A frame at the truck's rear carries the control cabinet; this is its far-side post, 12 a year. Heights are from the post's foot, which is welded to a 10 mm foot plate.

A lower bar, 60 high and 120 deep, butts against the inner face, centred at 227. A top bar of the same box section ends in a 45 degree cut, and its upper face is at 1,112. Both bars have 4 mm walls.

An operator's stop station sits on the outer face, with M4 screws at 890 and 1,034 and its cable entering at 962. The cable leaves through the rear face at 892 into the cabinet, through a bush for a 14 mm hole.

The sliding mast's end buffers push rearward on the lower bar at 217, up to 4 kN over two posts. The frame stands indoors and is painted.

Box tube of 60 x 120 x 4 matches both bars, so all faces come flush, and the station's cable runs inside. The deep side lies fore and aft, where the buffers push: 2 kN x 217 mm / 40,100 mm3 is 11 MPa at the foot. S235 is plenty.

The tube is sawn to 1,112 mm at the outer face, with a 45 degree mitre that falls toward the inner one. It meets the top bar's cut, so the corner is closed without a cap and welds all round.

Drilling follows. The outer face gets two M4 threads, held by the 4 mm wall, with a 14 mm cable hole midway between them. The rear face gets the 14 mm outlet at 892, so the lead drops 70 mm inside the post and turns into the cabinet unseen. A 9 mm vent hole is in the front face at 1,017.

CAD program (build123d, mm):

```python
"""Far portal post."""

from build123d import *

X, Y, Z = Vector(1, 0, 0), Vector(0, 1, 0), Vector(0, 0, 1)
LOW = (Align.CENTER, Align.CENTER, Align.MIN)
DECK_Z = 468
CABLE_HOLE = 14
PORTAL_TOP = 1590
TUBE_W = 60
TUBE_D = 120
TUBE_WALL = 4
PORTAL_FOOT_T = 10
PORTAL_Z = DECK_Z + PORTAL_FOOT_T
POST_VENT_Z = 1495
STATION_Z = 1440
STATION_SIZE = (160, 68, 26)
STATION_LEAD_Z = STATION_Z - 70


def frame(origin, z=Z, x=None):
    return Location(Plane(origin, x_dir=x, z_dir=z))


def drill(points, way, d, depth):
    """Holes that start at the points and run the given way."""
    with Locations(*[frame(p, way) for p in points]):
        Cylinder(d / 2, depth, align=LOW, mode=Mode.SUBTRACT)


def box_section(w, h, wall):
    with BuildSketch() as section:
        RectangleRounded(w, h, 2 * wall)
        RectangleRounded(w - 2 * wall, h - 2 * wall, wall, mode=Mode.SUBTRACT)
    return section.sketch


def station_screws():
    return [STATION_Z + a * (STATION_SIZE[0] / 2 - 8) for a in (-1, 1)]


side = -1

height = PORTAL_TOP - PORTAL_Z
with BuildPart() as post:
    extrude(box_section(TUBE_W, TUBE_D, TUBE_WALL), amount=height)
    split(bisect_by=Plane((0, 0, height - TUBE_W / 2), z_dir=(-1, 0, 1)), keep=Keep.BOTTOM)
    drill([(0, side * TUBE_D / 2, STATION_LEAD_Z - PORTAL_Z)], Y * -side, CABLE_HOLE, TUBE_WALL)
    drill([(0, -side * TUBE_D / 2, POST_VENT_Z - PORTAL_Z)], Y * side, 9, TUBE_WALL)
    drill([(TUBE_W / 2, 0, z - PORTAL_Z) for z in station_screws()], -X, 4, TUBE_WALL)
    drill([(TUBE_W / 2, 0, STATION_Z - PORTAL_Z)], -X, CABLE_HOLE, TUBE_WALL)

result = post.part
```
